Four bars cross the inside of a small rover's plastic hull, three to hold down the deck with its electronics box and one to hold down the battery, and a single design must serve all four places, 100 a year. Each end drops from above into a seat 12.9 mm wide and 1.2 mm deep, the seat floors being 178.88 mm apart, and an M4 screw comes through each wall 6.35 mm above the seat's lower edge. M4 deck screws come down 57 mm to each side of the middle from a deck whose underside is 6.35 mm above the line of the wall screws; over the battery, two foam cushions 12 mm wide press up with 55 N in all, 6.35 mm below that line; and a person who leans on the edge of the box makes the deck pull up with as much as 45 N at one deck screw.

The screws set this part more than the load does. The worst pull is 45 N at a deck screw, 32 mm from the end. That is at most 1.4 N m, and across a 4 mm hole in 12.7 mm square bar it gives about 6 MPa.

I still use solid 6061 bar, because each end must hold a thread along its axis and a tube has no metal there. The 12.7 mm square leaves 0.1 mm on each side in the seat and puts its faces 6.35 mm above and below the screw line, for deck and cushions. Cut to 178.68 mm, it has 0.1 mm at each end, so it drops in without spreading the walls.

Each end is tapped M4, 10 mm deep. Two M4 threads go right through at 57 mm from the middle, so it doesn't matter which way up the bar lies. It is sawn, then drilled and tapped in one jig.

CAD program (OpenSCAD, mm):

```openscad
// Cross bar.

$fn = 96;
eps = 0.01;

SIDES = [-1, 1];  // right, left
PITCH = 0.7;  // M4
SHEET = 4.76;
REBATE = 1.2;
HULL_HALF = 93;
HULL_INSIDE = HULL_HALF - SHEET;
CROSS_BAR = 12.7;
CROSS_BAR_HOLES = 57;
CROSS_BAR_TAP = 10;
SEAT_PLAY = 0.1;  // on each side of a piece that drops into a routed seat
CROSS_BAR_LENGTH = 2 * (HULL_INSIDE + REBATE - SEAT_PLAY);

// A hole from its mouth at the origin up along z.
module drilled(d, depth) {
    translate([0, 0, -eps])
        cylinder(d = d, h = depth + eps);
}

// A blind thread, with the core hole running on.
module tapped(d, depth, pitch) {
    drilled(d, depth);
    drilled(d - pitch, depth + 3 * pitch);
}

half = CROSS_BAR_LENGTH / 2;

difference() {
    cube([CROSS_BAR, CROSS_BAR_LENGTH, CROSS_BAR], center = true);

    for (side = SIDES)
        translate([0, side * half, 0])
            rotate([side * 90, 0, 0])
                tapped(4, CROSS_BAR_TAP, PITCH);

    for (side = SIDES)
        translate([0, side * CROSS_BAR_HOLES, 0])
            cylinder(d = 4, h = CROSS_BAR + 2 * eps, center = true);
}
```
